People hit an emergency stop hard; allow for 500 N. On this robot the button sits in a dish of a thin plastic cover that slopes at 45 degrees, and the blow has to reach the frame behind it. Measure along the button's axis from the dish's back face. The switch's 22 mm barrel ends 19 mm behind that face, under a nut 29 mm in diameter, and its lead leaves sideways, up the slope. At the frame's top front edge the faces of an upright wall and a level tray, if drawn on, meet in a square corner that crosses the axis at 28 mm. The edge itself is stepped: the wall ends 2 mm below the tray's top, and the tray begins 2 mm behind the wall's face. The place is sheltered but damp. We make 20 robots a year, with one prop each.

A short tube round the switch takes the blow straight down the button's axis. Its 33 mm bore clears the 29 mm nut by 2 mm all round, and its 42 mm outside gives a 4.5 mm wall. The ring's area is about 490 mm², of which some 165 mm² lie over the frame's corner. The step in the frame's edge takes 25 mm² of these, so 500 N presses the other 140 mm² with 3.6 MPa.

The far end is the awkward one, since the frame meets the axis as a corner. The tube is 36 mm long and is cut there with a square notch that straddles the corner, so the prop can't slide off either face. The near end is glued to the dish's back face, round the nut. At the far end a gap of 0.5 mm on both faces keeps the prop from lifting the cover; the dish yields about 0.7 mm before it bears.

An 8 mm slot along the upper side lets the lead out. This slanted shape, 20 times a year, suits sintered PA12, which needs no tool.

The model, in FreeCAD:

```python
"""Stop prop. Takes a blow on the stop button from the dish to the box frame's top edge.

It is drawn in its place on the robot: x points to the robot's left, y to its rear from the front panel's face, z up from the ground.
The dish's back face, from which the brief measures, is the plane of the sketch; the prop runs from it against the plane's normal.
"""

import math
import FreeCAD as App
import Part
from FreeCAD import Vector

HALF_W = 275
LENGTH = 800
SLOPE_Z = 800
WALL = 3
SINK = 2
BROW_Z = 715
STOP_X = -182
STOP_Y = 48
DISH_DEPTH = 11
TUBE = 20
SHEET = 2
POST_Y = (90, 710)
TOP_Z = 804
BOX_Y = (POST_Y[0] - TUBE / 2, POST_Y[1] + TUBE / 2)
TRAY_Z = TOP_Z + TUBE / 2
SHELF_Z = TRAY_Z + SHEET


def block(x0, x1, y0, y1, z0, z1):
    return Part.makeBox(x1 - x0, y1 - y0, z1 - z0, Vector(x0, y0, z0))


DISH = App.Placement(
    Vector(STOP_X, STOP_Y, STOP_Y + SLOPE_Z - SINK * math.sqrt(2)),
    App.Rotation(Vector(1, 0, 0), 45),
)

# A ring with a slot 8 wide through its upper side
z = -DISH_DEPTH - WALL
y_out = math.sqrt(21**2 - 4**2)
y_in = math.sqrt(16.5**2 - 4**2)
profile = Part.Wire([
    Part.Arc(Vector(4, y_out, z), Vector(0, -21, z), Vector(-4, y_out, z)).toShape(),
    Part.LineSegment(Vector(-4, y_out, z), Vector(-4, y_in, z)).toShape(),
    Part.Arc(Vector(-4, y_in, z), Vector(0, -16.5, z), Vector(4, y_in, z)).toShape(),
    Part.LineSegment(Vector(4, y_in, z), Vector(4, y_out, z)).toShape(),
])
prop = Part.Face(profile).extrude(Vector(0, 0, -36))
prop = prop.transformed(DISH.toMatrix())
prop = prop.cut(block(-HALF_W, 0, BOX_Y[0] - SHEET - 0.5, LENGTH, BROW_Z, SHELF_Z + 0.5))

result = prop.removeSplitter()
Part.show(result)
```
